Design the fixed half of a pipe crawler's cable coupling, 150 a year. Measure rearward from the hull's rear face, and across and up from the coupling's axis.

The hull has a 16 mm bore, 6.5 deep, and four M5 threads at ±17.5 across, ±8 up. The connector insert, 11 x 12, ends at 55. The plug's 15 mm spigot, with a flat 6.4 above the axis, reaches in from 62 to 55; its flange closes at 62. A 31 mm hand nut, M24 x 1.5, covers 50 to 62.5.

The nut's pawl, 3 thick, pivots on an M3 screw 8.5 left, 13 up, at 43.5. Swung 10 degrees, its heel, 11 right, must meet a stop at 39.9. Its 2.4 mm spring lies 9 right, 14.6 up, and seats at 34.

The cable pulls straight back with 5.3 kN. Sewage, 10 m of water.

The pull sets the section. It enters at the M24 thread and leaves through four screws, so one solid piece of 420 stainless joins them, turned from 51 mm bar and then milled.

The flange is 45 x 26 x 7. Each pair of screws takes 2650 N, 4.5 mm from the block: 2650 x 4.5 / 212 = 56 N/mm². The block between flange and thread is 26 mm square, which gives the pawl a flat top. A lug on it stops the pawl's heel and has a blind hole for the spring.

The plug's seat repeats the flatted spigot with 0.06 mm of play, so the plug enters one way only, before the contacts meet. A 15.96 spigot with an O-ring seals in the hull. A second O-ring lies in the end face; its groove's inner wall is 16.7 mm for a 16 mm ring, which therefore grips and stays put when the coupling is open. An 8 mm bore takes the wires.

CAD program (FreeCAD, mm):

```python
"""Tether socket.

z runs rearward from the hull's rear face, x to the crawler's right and y up; so UP points rearward here, and BEHIND up.
The pawl's x values count to the left.
"""

import math
import FreeCAD as App
import Part
from FreeCAD import Vector

PITCH = {1.6: 0.35, 2: 0.4, 2.5: 0.45, 3: 0.5, 4: 0.7, 5: 0.8, 6: 1, 8: 1.25}  # ISO 261
CLEAR = {1.6: 1.8, 2: 2.2, 2.5: 2.7, 3: 3.4, 4: 4.5, 5: 5.5, 6: 6.6}  # ISO 273
GROOVE_W = 2.1
GROOVE_DEEP = 1.1
RING_STRETCH = 0.7  # in a coupling that is opened in the field, the groove's inner wall is so much over its O-ring's bore, and holds it
LEAD_IN = 0.4
POINT = math.tan(math.radians(20))  # the point of a 140 degree drill, per mm of radius
TETHER_FLANGE = (45, 26, 7)
TETHER_BLOCK = 26
TETHER_BLOCK_END = 47
TETHER_FACE = 62
TETHER_SCREWS = [(x, z) for x in (-17.5, 17.5) for z in (-8, 8)]
SPIGOT_D, SPIGOT_FLAT, TETHER_MATE, INSERT = 15, 6.4, 55, (11, 12)  # the plug's flatted spigot keys it before the contacts meet; an insert: diameter, length
TETHER_SEAL = 16
TETHER_SOCKET = [(8, -6), (15.96, -6, -LEAD_IN), (15.96, -4.1), (16 - 2 * GROOVE_DEEP, -4.1), (16 - 2 * GROOVE_DEEP, -2), (15.96, -2), (15.96, 0), (51, 0), (51, TETHER_FLANGE[2]),
                 (43, TETHER_FLANGE[2]), (43, TETHER_BLOCK_END), (21.8, TETHER_BLOCK_END), (21.8, 50), (24, 50), (24, TETHER_FACE, -1),
                 (INSERT[0], TETHER_FACE), (INSERT[0], TETHER_MATE - INSERT[1]), (8, TETHER_MATE - INSERT[1])]  # M24 x 1.5
PAWL_PIVOT = (8.5, 43.5)
PAWL_SWING = 10
PAWL_SHOULDER = 43
PAWL_HEEL = (-11, 1.5)
PAWL_LUG = (-6, 31, 3.6)  # inner side, front, height
PAWL_SPRING = (-9, 34, 1.6, 2.4, 0.35)  # x, seat, height, outside, wire


def sin(degrees):
    return math.sin(math.radians(degrees))


def cos(degrees):
    return math.cos(math.radians(degrees))


UP = Vector(0, 0, 1)
DOWN = Vector(0, 0, -1)
BEHIND = Vector(0, 1, 0)


def turned(profile):
    """A round piece about z, through (diameter, z) or (diameter, z, -chamfer)."""
    corners = [Vector(p[0] / 2, 0, p[1]) for p in profile]
    points = []
    for i, p in enumerate(profile):
        corner = corners[i]
        if len(p) == 3:
            for neighbour in (corners[i - 1], corners[(i + 1) % len(corners)]):
                way = neighbour - corner
                way.normalize()
                points.append(corner + way * (-p[2]))
        else:
            points.append(corner)
    face = Part.Face(Part.makePolygon(points + [points[0]]))
    return face.revolve(Vector(0, 0, 0), UP, 360)


def tapped(d, grip):
    """A blind thread for a screw that enters by grip: the tap goes 1.6 pitches further, and the drill 2 more."""
    core, thread = d - PITCH[d], grip + 1.6 * PITCH[d]
    drill = thread + 2 * PITCH[d]
    return turned([(0, 0), (d, 0), (d, -thread), (core, -thread), (core, -drill), (0, -drill - POINT * core / 2)])


def ring_groove(diameter, z, width=GROOVE_W, deep=GROOVE_DEEP):
    """A round O-ring groove in a face at z; diameter is that of its middle."""
    floor = Vector(0, 0, z - deep)
    return Part.makeCylinder((diameter + width) / 2, deep, floor).cut(Part.makeCylinder((diameter - width) / 2, deep, floor))


def pawl_lug_end():
    """Where the pawl's heel meets the lug, once its nose is clear of the nut."""
    (x, y), (heel, radius) = PAWL_PIVOT, PAWL_HEEL
    return round(y + (heel + radius - x) * sin(PAWL_SWING) + (PAWL_SHOULDER + radius - y) * cos(PAWL_SWING) - radius, 2)


def flatted(play, radius, z):
    """The section of the plug's spigot, or of its seat; the flat is on +y."""
    r, flat = SPIGOT_D / 2 + play, SPIGOT_FLAT + play
    cy = flat - radius
    cx = math.sqrt((r - radius) ** 2 - cy ** 2)
    end = math.degrees(math.atan2(cy, cx))  # where the rounded corner meets the circle
    middle = (90 + end) / 2

    right = [Vector(cx, flat, z),
             Vector(cx + radius * cos(middle), cy + radius * sin(middle), z),
             Vector(r * cos(end), r * sin(end), z)]
    left = [Vector(-p.x, p.y, z) for p in right]
    return Part.Face(Part.Wire([
        Part.LineSegment(left[0], right[0]).toShape(),
        Part.Arc(right[0], right[1], right[2]).toShape(),
        Part.Arc(right[2], Vector(0, -r, z), left[2]).toShape(),
        Part.Arc(left[2], left[1], left[0]).toShape(),
    ]))


width, height, thickness = TETHER_FLANGE
top, (inner, front, rise) = TETHER_BLOCK / 2, PAWL_LUG
socket = turned(TETHER_SOCKET)

flange = Part.makeBox(width, height, thickness, Vector(-width / 2, -height / 2, 0))
upright = [e for e in flange.Edges if e.BoundBox.ZLength > thickness / 2]
flange = flange.makeFillet(3, upright)
socket = socket.cut(Part.makeCylinder(width, thickness).cut(flange))

length = TETHER_BLOCK_END - thickness
block = Part.makeBox(TETHER_BLOCK, TETHER_BLOCK, length, Vector(-top, -top, thickness))
socket = socket.cut(Part.makeCylinder(width, length, Vector(0, 0, thickness)).cut(block))

lug = Part.makeBox(top + inner, rise, pawl_lug_end() - front, Vector(-inner, top, front))
socket = socket.fuse(lug).removeSplitter()

x, seat_z, lift, outside, _ = PAWL_SPRING
holes = [Part.makeCylinder(outside / 2 + 0.05, pawl_lug_end() - seat_z, Vector(-x, top + lift, pawl_lug_end()), DOWN)]

pivot = tapped(3, 4)
pivot.Placement = App.Placement(Vector(-PAWL_PIVOT[0], top, PAWL_PIVOT[1]), App.Rotation(UP, BEHIND))
holes.append(pivot)

for x, y in TETHER_SCREWS:
    holes.append(Part.makeCylinder(CLEAR[5] / 2, thickness, Vector(x, y, thickness), DOWN))

holes.append(flatted(0.06, 2.1, TETHER_FACE).extrude(DOWN * (TETHER_FACE - TETHER_MATE + 0.2)))
holes.append(ring_groove(TETHER_SEAL + RING_STRETCH + GROOVE_W, TETHER_FACE))

for hole in holes:
    socket = socket.cut(hole)

result = socket.removeSplitter()
Part.show(result)
```
